This bar takes 630 A from a breaker's fixed contact to its lower terminal, at no more than 3.5 A/mm² along its run, and the breaker has four of them, or 40,000 a year. Distances run from the rotor's axis: the pocket for the bar begins at 23.6 mm and is 26 mm wide, a contact horn 25 mm wide is brazed on between 24 and 31.5 mm, from 62 mm the pocket is only 24.6 mm wide, and from 68 mm the bar threads an insulating sleeve that narrows to 24.5 x 8.4 mm. An M10 screw at 152 mm clamps it to a plug with 30 N m, in a chamber that ends at 165 mm.

The sleeve sets the section. A bar of 24 × 8 mm passes its narrowest place with 0.25 mm at each edge and 0.2 mm at each face, and carries 630 / 192 = 3.3 A/mm². Ordinary copper is enough at that density, and a flat bar can be pierced and blanked in one pass.

Up to 61.8 mm the bar is 25.5 mm wide, which fills the pocket and gives the horn its full width to braze to. There it steps down to 24 mm for the narrower pocket and the sleeve. The terminal hole is 11 mm for the M10 screw, with 12 mm of copper beyond its centre. The far corners have a 4 mm radius, so they enter the sleeve without catching. Silver plating keeps the clamped joint's resistance low as it ages.

CAD program (FreeCAD, mm):

```python
"""Load conductor."""

import FreeCAD as App
import Part
from FreeCAD import Vector

TERMINAL_Y = 122
ROTOR_Y = 30
BAR_T, BAR_START = 8, 24
CHUTE_END = 62

hole = TERMINAL_Y + ROTOR_Y
edge = [(BAR_START, 12.75), (CHUTE_END - 0.2, 12.75), (CHUTE_END - 0.2, 12), (hole + 12, 12)]
corners = [Vector(u, x, 0) for u, x in edge + [(u, -x) for u, x in edge[::-1]]]
conductor = Part.Face(Part.makePolygon(corners + corners[:1])).extrude(Vector(0, 0, BAR_T))


def upright_edges(shape, x):
    """The edges along Z at x."""
    return [e for e in shape.Edges
            if abs(e.CenterOfMass.x - x) < 0.01 and abs(e.CenterOfMass.z - BAR_T / 2) < 0.01]


conductor = conductor.makeFillet(1, upright_edges(conductor, BAR_START))
conductor = conductor.makeFillet(4, upright_edges(conductor, hole + 12))

result = conductor.cut(Part.makeCylinder(11 / 2, BAR_T + 2, Vector(hole, 0, -1)))
Part.show(result)
```
